A control cabinet sits on two level bars in front of a machine frame. Each bar needs a link up to the frame's end beam.

The end beam's underside is 345 mm above the floor and 60 mm wide. The bar's top is at 212 mm; the bar is also 60 mm wide and runs at right angles to the beam. Both are steel tubes with a 4 mm wall and an outer corner radius of 8 mm. Your part stands centrally where they cross. The cabinet puts 0.5 kN on each bar, 240 mm in front of the part's axis, and a fitter may lean on its front edge with another 1 kN at 360 mm. The frame is welded and painted, and works indoors. Allow for 200 a year.

The part is a short upright that works mainly in bending: 0.5 kN × 240 mm + 1 kN × 360 mm = 0.48 kN m.

A 40 × 40 mm tube with a 4 mm wall has a section modulus of about 5.0 cm³ at its vent hole, so the stress is 96 MPa, under half the yield of S235. On the two 60 mm faces it leaves 10 mm on each side, of which the first 2 mm is flat and the rest is the rounded corner. A 4 mm fillet ends 2 mm onto the round, where it has dropped only 0.3 mm, so the weld still seats well.

It is sawn square to 133 mm, the whole gap between beam and bar. Welding closes both ends, so a 5 mm hole lets the hot gas out. The hole is 60 mm above the lower end, in the face away from the cabinet.

CAD program (CadQuery, mm):

```python
"""Cabinet hanger. z = 0 is its lower end, on the bar's top, 212 mm above the floor; the cabinet lies toward -y."""

import cadquery as cq

POST = (40, 40, 4)
FRAME_Z = 345
CAB_Z = 212


def tube(w, h, wall, length, r=None):
    r = r or 2 * wall
    outer = cq.Workplane("XY").rect(w, h).extrude(length).edges("|Z").fillet(r)
    inner = (
        cq.Workplane("XY")
        .rect(w - 2 * wall, h - 2 * wall)
        .extrude(length)
        .edges("|Z")
        .fillet(r - wall)
    )
    return outer.cut(inner)


vent = cq.Workplane("XZ", origin=(0, POST[0] / 2 + 1, 60)).circle(5 / 2).extrude(POST[2] + 2)

result = tube(*POST, FRAME_Z - CAB_Z).cut(vent)
```
